- Needed: a cross member for the top frame of a delivery robot, one ahead of the cargo tub and one behind it. 80 a year.
- It spans two side rails whose inner faces are 422 mm apart. One M5 screw comes through each rail on the member's centre line and reaches 11.5 mm into it.
- Side rails are 20 mm high, and a 2 mm plate lies flush across all members.
- Datum: mid-length. The plate needs M5 fixings on top at -100, 0 and 100 at the front; at the rear, one at 0, and the lid's hinges at -150 and 150.
- Hinge screws pull or press with under 200 N each when someone pushes the open lid.
- Inside the covers, damp at times.

Front and rear need fixings in different places. A slot profile gives both from one piece, since nuts slide to wherever a screw comes down. I use 20 x 20 mm profile with a 6 mm slot, in 6063-T6. It matches the side rails' height, so the plate lies flat, and it is sawn to 422 mm.

Each end is tapped M5 in the profile's own core hole. The thread is 18 mm deep and the screw reaches 11.5 mm, so it never bottoms. One screw would let the member turn, but the plate's screws on top prevent that.

The load is small. Two hinge screws at 200 N, each 61 mm from an end, bend the member with 12 N·m.

CAD program (FreeCAD, mm):

```python
"""Cross rail."""

import FreeCAD as App
import Part
from FreeCAD import Vector

PROFILE, SLOT_W, SLOT_LIP, SLOT_DEPTH, CORE_D = 20, 6.2, 1.8, 6.5, 4.2      # 20 x 20 slot 6
POST_X = 221
BOTH = (1, -1)


def profile_corners():
    h, lip, floor = PROFILE / 2, PROFILE / 2 - SLOT_LIP, PROFILE / 2 - SLOT_DEPTH
    half = [(h, h - 0.5), (h, SLOT_W / 2), (lip, SLOT_W / 2), (lip, 5.5), (floor + 2.9, 5.5), (floor, 2.6)]
    side = [(x, -y) for x, y in half] + half[::-1]
    return [(x * c - y * s, x * s + y * c) for c, s in ((1, 0), (0, 1), (-1, 0), (0, -1)) for x, y in side]


PROFILE_TAP = 18
CROSS_L = 2 * POST_X - PROFILE
length = CROSS_L
tapped = PROFILE_TAP

points = [Vector(x, y, -length / 2) for x, y in profile_corners()]
face = Part.Face(Part.makePolygon(points + points[:1]))
bar = face.extrude(Vector(0, 0, length))
bar = bar.cut(Part.makeCylinder(CORE_D / 2, length, Vector(0, 0, -length / 2)))
for s in BOTH:
    bar = bar.cut(Part.makeCylinder(5 / 2, tapped, Vector(0, 0, s * length / 2), Vector(0, 0, -s)))

result = bar
Part.show(result)
```
